- What it does: covers the upper left flank of a lobby robot's body and lets cooling air in through it.
- Datum: centre of the panel's place on the flank; x to the rear, y up.
- It sits on a flat 2 mm sheet skin, flat from x -248 to +270.
- Air openings in the skin: two, 172 × 10, centred at x -62, y +15 and -15. They must stay open.
- Neighbours: a moulding below reaches up to y -81; the body's seam runs at y +110.
- Visitors touch and lean on it, so no sharp edges.
- No load beyond hands; indoor, wiped clean.
- Quantity: 1 a year.

At one a year a mould makes no sense, so the panel is routed from ABS plate. ABS cuts cleanly and takes glue and paint.

It measures 412 × 124. That keeps it on the flat part of the skin, 19 above the moulding below and 48 under the seam. It is 9 thick, which leaves room for a 5 mm rounding along the whole outer edge, where hands and sleeves pass. The corners have a 12 mm radius.

Two slots of 172 × 10 go right through over the skin's openings. Their 3.5 mm corners admit a router cutter of up to 7 mm.

Toward the rear, four short bars of 36 × 6 stand 2 proud of the face. They are cut from the same plate, so the stock has to be at least 11 thick. The back stays flat for the glue.

Visitors' fingers also reach the front rims of the two slots and the top edges of the four bars. With only the outer edge rounded these would stay square and miss the need for no sharp edges, so all of them are rounded by 1 mm. That is half the height of the bars, and leaves their lower 1 mm upright.

The model, in OpenSCAD:

```openscad
// Left side panel.

$fn = 96;

PANEL_Y = 46;
PANEL_L = 412;
PANEL_H = 124;
PANEL_T = 9;
PANEL_R = 12;
PANEL_EDGE = 5;
TOUCH_EDGE = 1;  // slots' front rims and bars' top edges
VENT_Y = -16;
VENT_L = 172;
VENT_W = 10;
VENT_R = 3.5;
VENT_DZ = [-15, 15];
GRIP_Y = 220;
GRIP_L = 36;
GRIP_W = 6;
GRIP_H = 2;
GRIP_DZ = [-44, -30, -16, -2];

eps = 0.01;
steps = $fn / 4;  // facets in a quarter turn

// Round post with its top edge filleted.
module post(r, h, edge) {
    rotate_extrude()
        polygon(concat(
            [[0, 0], [r, 0]],
            [for (i = [0:steps]) let (a = 90 * i / steps)
                [r - edge + edge * cos(a), h - edge + edge * sin(a)]],
            [[0, h]]
        ));
}

// Plate with rounded corners and a filleted top edge.
module rounded_plate(l, w, r, h, edge) {
    hull()
        for (x = [-1, 1], y = [-1, 1])
            translate([x * (l / 2 - r), y * (w / 2 - r), 0])
                post(r, h, edge);
}

// Outline of a rounded rectangle, grown by d, at height z.
function rounded_loop(l, w, r, d, z) = [
    for (q = [0:3], i = [0:steps])
        let (
            a = 90 * (q + i / steps),
            sx = (q == 0 || q == 3) ? 1 : -1,
            sy = q < 2 ? 1 : -1
        )
        [sx * (l / 2 - r) + (r + d) * cos(a),
         sy * (w / 2 - r) + (r + d) * sin(a),
         z]
];

// Cutter for a vent slot, flared at the top to round its front rim.
module vent_cutter() {
    levels = concat(
        [[0, -eps]],
        [for (i = [0:steps]) let (a = 90 * i / steps)
            [TOUCH_EDGE * (1 - cos(a)), PANEL_T - TOUCH_EDGE * (1 - sin(a))]],
        [[TOUCH_EDGE, PANEL_T + eps]]
    );
    n = 4 * (steps + 1);
    last = len(levels) - 1;

    polyhedron(
        points = [for (v = levels)
            each rounded_loop(VENT_L, VENT_W, VENT_R, v[0], v[1])],
        faces = concat(
            [[for (j = [0:n - 1]) j]],
            [for (k = [0:last - 1], j = [0:n - 1]) let (m = (j + 1) % n)
                each [
                    [k * n + j, (k + 1) * n + j, (k + 1) * n + m],
                    [k * n + j, (k + 1) * n + m, k * n + m]
                ]],
            [[for (j = [n - 1:-1:0]) last * n + j]]
        )
    );
}

// Drawn flat, its back on z = 0 and x toward the robot's rear.
module left_panel() {
    difference() {
        rounded_plate(PANEL_L, PANEL_H, PANEL_R, PANEL_T, PANEL_EDGE);
        for (dz = VENT_DZ)
            translate([VENT_Y - PANEL_Y, dz, 0])
                vent_cutter();
    }
    for (dz = GRIP_DZ)
        translate([GRIP_Y - PANEL_Y, dz, PANEL_T - eps])
            rounded_plate(GRIP_L, GRIP_W, GRIP_W / 2, GRIP_H + eps, TOUCH_EDGE);
}

left_panel();
```
